Two upright sensor bars that watch a stack of panels stand on this part, which sticks out from the rear of a steel post. The post's rear face is flat over 64 mm between its rounded corners. One bar is 45 mm square, 368 mm tall and weighs 0.9 kg; the other is 30 mm square, 167 mm tall and weighs 0.25 kg. Each has one M8 thread, 14 mm deep, in the middle of its foot. They stand one behind the other, clear of each other and of the post. Someone may lean on the outer end with 300 N. Yearly need: 60, for dusty indoor use.

A person leaning on it loads this part far more than the sensors do. At 125 mm reach, 300 N gives 37.5 N·m. A plate 64 mm wide and 8 mm thick has a section modulus of 64 x 8² / 6 = 683 mm³, so it sees 55 MPa at the post. No rib is needed.

The width equals the post's flat, so the weld runs on flat steel. Two 9 mm holes, 45 and 100 mm from the post, put the larger bar 22.5 mm clear of the post and 17.5 mm clear of the smaller one. M8 x 20 screws from below reach 12 mm into the 14 mm threads.

It is laser-cut S235 and has no bends.

The part in FreeCAD (millimetres):

```python
"""Mast ledge."""

import FreeCAD as App
import Part
from FreeCAD import Vector

CLEAR = {4: 4.5, 5: 5.5, 6: 6.6, 8: 9, 10: 11, 12: 13.5, 16: 17.5}
MAST_W = 80
MAST_R = 8
MAST_PLATE_T = 8
LEDGE_L = 125
GRID_Y = 45
PHOTOCELL_Y = 100


def make_mast_ledge():
    width = MAST_W - 2 * MAST_R
    plate = Part.makeBox(width, LEDGE_L, MAST_PLATE_T, Vector(-width / 2, 0, 0))
    for y in (GRID_Y, PHOTOCELL_Y):
        plate = plate.cut(Part.makeCylinder(CLEAR[8] / 2, MAST_PLATE_T, Vector(0, y, 0)))
    return plate


result = make_mast_ledge()
Part.show(result)
```
